The part is the deck over the arm roots of a small camera drone. It clamps four arms from above and carries two circuit boards. All positions are from the frame's centre, with y toward the nose.

- Arm screws, M3, from below: (±14, ±29), each into a 5 mm post that stands on the deck, and (±26.3, ±35.0), each into a nut 6 mm across its corners. They locate the arms too.
- Two more 5 mm posts at (±14, −68), on M3 screws from below.
- Middle board, centred at (0, 0): M2 on a 20 mm square or M3 on a 30.5 mm square.
- Rear board, centred at (0, −49.7): M2 on a 20 mm square.

Nothing is mounted ahead of the front arms, and a tilting camera needs the height there. In a crash an outer screw pushes sideways on the deck with up to 250 N. Every gram counts. We make 500 a year on a router that cuts no carbon or glass fibre.

Because the camera needs the height at the nose, the deck stops just ahead of the front arm screws and runs back only to y −71, 3 mm past the centres of the tail posts.

Phenolic laminate, 2 mm thick and routed, is light and insulates the boards. The crash load of 250 N on a 3 mm screw gives 250 / (3 × 2) = 42 MPa, which the laminate bears easily.

The arm holes are 3.05 mm so that the screws locate; the tail and M3 board holes are 3.2 mm and the M2 holes 2.2 mm. Lobes reach out to seat the four nuts, and the tail is 34 mm wide to carry its posts.

Four windows, each 20 mm wide, take out weight between the screw rows. They come no closer than 1.5 mm to a post, and their 2 mm corners leave about 1.4 mm of sheet beside the nearest M2 holes. M3 holes are chamfered below, where screws enter, and left sharp above so that posts and nuts bear fully.

The model, in build123d:

```python
"""Upper floor. Lies on the arms and runs back to the tail; carries the middle and rear board stations."""

import math
from build123d import *

PLATE_T = 2
EDGE_CHAMFER = 0.4
HOLE_CHAMFER = 0.3  # on a plate only where an M3 screw goes in: standoffs and nuts bear on a full face
M3_HOLE = 3.2
FITTED_HOLE = 3.05  # for the arm screws, which act as dowels: reamed in both floors and in the roots
M2_HOLE = 2.2
STANDOFF_X = 14
MIDDLE_Y = 29
TAIL_Y = -68
ROOT_ANGLE = 26  # of the screw line, from the cross axis
SCREW_PITCH = 13.7
BODY_W = 34
END_MARGIN = 3  # beyond the end standoffs
TAIL_END = TAIL_Y - END_MARGIN
CORNER_R = 2
WINDOW_W = 20
FLOOR_NOTCH = (0, 31.5, 12)  # between the small lobes
SMALL_LOBE = (47.5, 54.5, 7.4)
WAIST_BEND = (21.8, 18.5, 36)
WAIST = (19.3, 0, 65)
LARGE_LOBE = (37.5, 40.5, 5.6)
SHOULDER = (BODY_W / 2, 45.3, 9.5)
FLOOR_WINDOW_R = 2
MIDDLE_WINDOW = (-8, 8)  # windows run from y to y
ROOT_WINDOW = (16, 26.5)  # over the front roots
UPPER_REAR_WINDOW = (-34.3, -ROOT_WINDOW[0])
TAIL_WINDOW = (-57.7, -41.7)
SMALL_STACK = 20
LARGE_STACK = 30.5
REAR_STATION_Y = sum(TAIL_WINDOW) / 2


def turned(corners, angle, at=(0, 0)):
    """Points or corners, turned about the origin and moved to at."""
    c, s = math.cos(math.radians(angle)), math.sin(math.radians(angle))
    return [(at[0] + x * c - y * s, at[1] + x * s + y * c, *rest) for x, y, *rest in corners]


def both_sides(corners):
    """Corners on the right, followed by their mirror images on the left."""
    return [*corners, *((-x, y, *rest) for x, y, *rest in reversed(corners) if x)]


def both_ends(corners):
    """Corners ahead of the x axis, followed by their mirror images behind it."""
    return [*corners, *((x, -y, *rest) for x, y, *rest in reversed(corners) if y)]


def rounded(corners):
    """The face inside a ring of rounded corners."""
    with BuildSketch() as sketch:
        with BuildLine():
            FilletPolyline(*[c[:2] for c in corners], radius=[c[2] for c in corners], close=True)
        make_face()
    return sketch.sketch


def window(span, radius=FLOOR_WINDOW_R, width=WINDOW_W):
    """A window on the centre line, from one y to another."""
    return Pos(0, sum(span) / 2) * RectangleRounded(width, span[1] - span[0], radius, mode=Mode.PRIVATE)


def square(pitch, y=0):
    """The four holes of a board station."""
    return both_sides([(pitch / 2, y + pitch / 2), (pitch / 2, y - pitch / 2)])


def outline_edges(piece):
    """The edges of the outline and the windows, on both faces of a flat piece."""
    return piece.edges().filter_by(Plane.XY).filter_by(lambda edge: not edge.is_closed)


def hole_edges(piece):
    return piece.edges().filter_by(lambda edge: edge.is_closed)


def mouths(piece, places, z):
    """The edges of the holes at these places, on the face at height z."""
    return hole_edges(piece).filter_by(lambda edge: any((edge.arc_center - Vector(*at, z)).length < HOLE_CHAMFER for at in places))


INNER_SCREW_AT = (STANDOFF_X, MIDDLE_Y)
OUTER_SCREW_AT = turned([(SCREW_PITCH, 0)], ROOT_ANGLE, INNER_SCREW_AT)[0]
INNER_HOLES = both_sides(both_ends([INNER_SCREW_AT]))  # front right, rear right, rear left, front left
OUTER_HOLES = both_sides(both_ends([OUTER_SCREW_AT]))
ARM_HOLES = INNER_HOLES + OUTER_HOLES
TAIL_HOLES = both_sides([(STANDOFF_X, TAIL_Y)])


def floor_outline(end_y):
    """The waisted floor, with its large lobes and its long end toward end_y."""
    way = math.copysign(1, end_y)
    short_end = [(x, -way * y, r) for x, y, r in (FLOOR_NOTCH, SMALL_LOBE, WAIST_BEND)]
    long_end = [(x, way * y, r) for x, y, r in (WAIST_BEND, LARGE_LOBE, SHOULDER)]
    return rounded(both_sides([*short_end, WAIST, *long_end, (BODY_W / 2, end_y, CORNER_R)]))


with BuildPart() as plate:
    with BuildSketch():
        add(floor_outline(TAIL_END))
        for span in (ROOT_WINDOW, MIDDLE_WINDOW, UPPER_REAR_WINDOW, TAIL_WINDOW):
            add(window(span), mode=Mode.SUBTRACT)
    extrude(amount=PLATE_T)
    with Locations(*ARM_HOLES):
        Hole(FITTED_HOLE / 2)
    with Locations(*TAIL_HOLES, *square(LARGE_STACK)):
        Hole(M3_HOLE / 2)
    with Locations(*square(SMALL_STACK), *square(SMALL_STACK, REAR_STATION_Y)):
        Hole(M2_HOLE / 2)
    chamfer(outline_edges(plate), EDGE_CHAMFER)
    chamfer(mouths(plate, ARM_HOLES + TAIL_HOLES + square(LARGE_STACK), 0), HOLE_CHAMFER)

result = plate.part
```
